Body of a nutcracker soldier. Datum: centre of its underside.

- Legs: 9.9 × 15 mm tenons, 15 mm left and right.
- Head: flat, 50 mm across, at 102 mm height; two 6 × 35 mm dowels, half in each piece, 17 mm either side and 10 mm forward.
- Jaw lever: 19 mm thick, on a 6 × 54 mm pin 7 mm behind centre at height 84. Its chin is 37 mm ahead of the pin and 3 mm below it, and must stop after dropping 30 degrees. Its handle hangs 11 mm behind the pin, past the underside, and stops there when shut.
- Arms: vertical, axes 39.5 mm out; sleeves 21 mm; cuffs 23 mm, at heights 4 to 24; 8 × 25 mm pegs at height 91, half in each.
- Rifle: 7 mm flat stock, 28 degrees forward of his left side, top at height 65.5; 1.5 × 20 mm nail at height 8.

The bite lifts the head with 220 N and presses the pin down with 250 N. Yearly need: 20,000.

Pine, turned with the grain upright, gives a flared skirt, a belt and a 58 mm chest that the sleeves just touch.

The slot is 20 mm wide, 1 mm more than the lever, and open at front, back and top so that a disc cutter can run through. Its floor starts 63.5 mm up at the front and falls 12 degrees to the rear; the chin lands on it at 30 degrees. A groove 18 mm behind centre stops the handle.

The pin's 6.1 mm hole runs through both cheeks and is about 56 mm long, so the pin ends 1 mm below the surface. Each cheek bears 125 N over 6 × 17 mm, or 1.2 MPa. The neck holes stay 4 mm from the slot, and the peg holes nearly 3 mm from pin and neck holes.

Hollows about 1 mm deep in the skirt seat the cuffs and keep the arms from turning. One plane, 27.8 mm from the axis, cuts glue flats for the rifle on skirt and ribs.

The part in CadQuery (millimetres):

```python
"""Torso."""

import cadquery as cq

GLUE, END_PLAY = 0.1, 0.5  # room for glue round a tenon or dowel, and under its end
LEAD_IN = 1  # chamfer of a tenon and of its hole
LEG_X = 15
TENON_D, TENON_L = 10, 15
TORSO_L, HEM_D, WAIST_D, BELT_D, RIB_D, CHEST_D, NECK_D = 102, 58, 50.5, 52.5, 56, 58, 50
BELT_Z, BELT_H, BELT_BEVEL, RIB_Z, SHOULDER_Z = 34, 11, 0.7, 58, 97
HEM_BEVEL_W, HEM_BEVEL_H = 3.5, 1
HEM_R, SKIRT_R, RIB_R, CHEST_R = 1, 160, 40, 700
SLOT_W, SLOT_Y, SLOT_Z = 20, -26.5, 63.5  # the front corners of the slot's floor
SLOT_SLOPE, GROOVE_Y = 12, 18  # the floor falls into a groove down the back
PIVOT_Y, PIVOT_Z = 7, 84
PIN_D = 6
DOWEL_D, DOWEL_L, NECK_X, NECK_Y = 6, 35, 17, -10  # DIN 68150 dowels in the neck
PEG_D, PEG_L, PEG_Z = 8, 25, 91  # DIN 68150 dowels in the shoulders
CUFF_D = 23
SLEEVE_D = 21
ARM_X = (CHEST_D + SLEEVE_D) / 2  # the sleeve lies against the chest
CUFF_SEAT = CUFF_D + GLUE  # a hollow in the skirt sets the arm straight and takes the twist off its peg
RIFLE_TURN = 28
NAIL_Z = 8
RIFLE_FLAT, RIFLE_FLAT_L = 1.2, 66  # one pass cuts a glue flat on the skirt and another on the ribs
STOCK_T = 7
PILOT_D = 1.1
PILOT_L = 14
LEGS = [(-LEG_X, 0), (LEG_X, 0)]
ARMS = [(-ARM_X, 0), (ARM_X, 0)]
NECK_DOWELS = [(-NECK_X, NECK_Y), (NECK_X, NECK_Y)]
TENON_DEPTH = TENON_L + END_PLAY
DOWEL_HOLE, DOWEL_DEPTH = DOWEL_D + GLUE, DOWEL_L / 2 + END_PLAY
PIN_HOLE = PIN_D + GLUE
PEG_HOLE, PEG_DEPTH = PEG_D + GLUE, PEG_L / 2 + END_PLAY
PEG_X = CHEST_D / 2
RIFLE_R = HEM_D / 2 - RIFLE_FLAT


def torso_profile():
    waist, belt, belt_top = WAIST_D / 2, BELT_D / 2, BELT_Z + BELT_H
    hem, rib, shoulder = (HEM_D / 2, HEM_BEVEL_H), (RIB_D / 2, RIB_Z), (CHEST_D / 2, SHOULDER_Z)
    half = (
        cq.Workplane("XZ")
        .moveTo(0, 0)
        .lineTo(HEM_D / 2 - HEM_BEVEL_W, 0)
        .lineTo(*hem)
        .radiusArc((waist, BELT_Z), -SKIRT_R)
        .lineTo(belt, BELT_Z)
        .lineTo(belt, belt_top - BELT_BEVEL)
        .lineTo(belt - BELT_BEVEL, belt_top)
        .radiusArc(rib, -RIB_R)
        .radiusArc(shoulder, -CHEST_R)
        .lineTo(NECK_D / 2, TORSO_L)
        .lineTo(0, TORSO_L)
        .close()
    )
    corner = half.vertices(cq.selectors.NearestToPointSelector((hem[0], 0, hem[1])))
    return half.val().fillet2D(HEM_R, corner.vals())


torso = cq.Workplane("XZ").add(torso_profile()).toPending().revolve(360, (0, 0, 0), (0, 1, 0))

slot = (
    cq.Workplane("XY")
    .box(SLOT_W, 2 * TORSO_L, TORSO_L, centered=(True, True, False))
    .rotate((0, 0, 0), (1, 0, 0), -SLOT_SLOPE)
    .translate((0, SLOT_Y, SLOT_Z))
)
groove = (
    cq.Workplane("XY", origin=(0, GROOVE_Y, 0))
    .box(SLOT_W, HEM_D, TORSO_L, centered=(True, False, False))
)
cuffs = cq.Workplane("XY").pushPoints(ARMS).circle(CUFF_SEAT / 2).extrude(BELT_Z)
rifle_seat = (
    cq.Workplane("YZ", origin=(RIFLE_R, 0, NAIL_Z))
    .circle(PILOT_D / 2)
    .extrude(-PILOT_L)
    .moveTo(0, RIFLE_FLAT_L / 2 - NAIL_Z)
    .rect(HEM_D, RIFLE_FLAT_L)
    .extrude(STOCK_T)
    .rotate((0, 0, 0), (0, 0, 1), -RIFLE_TURN)
)
torso = torso.cut(slot).cut(groove).cut(cuffs).cut(rifle_seat)

torso = (
    torso.copyWorkplane(cq.Workplane("YX"))
    .pushPoints([(y, x) for x, y in LEGS])
    .cskHole(TENON_D, TENON_D + 2 * LEAD_IN, 90, TENON_DEPTH)
)
torso = (
    torso.copyWorkplane(cq.Workplane("XY", origin=(0, 0, TORSO_L)))
    .pushPoints(NECK_DOWELS)
    .hole(DOWEL_HOLE, DOWEL_DEPTH)
)

peg = (
    cq.Workplane("YZ", origin=(PEG_X, 0, PEG_Z))
    .circle(PEG_HOLE / 2)
    .extrude(PEG_DEPTH, both=True)
)
pin = (
    cq.Workplane("YZ")
    .moveTo(PIVOT_Y, PIVOT_Z)
    .circle(PIN_HOLE / 2)
    .extrude(CHEST_D, both=True)
)
torso = torso.cut(peg).cut(peg.mirror("YZ")).cut(pin)

result = torso
```
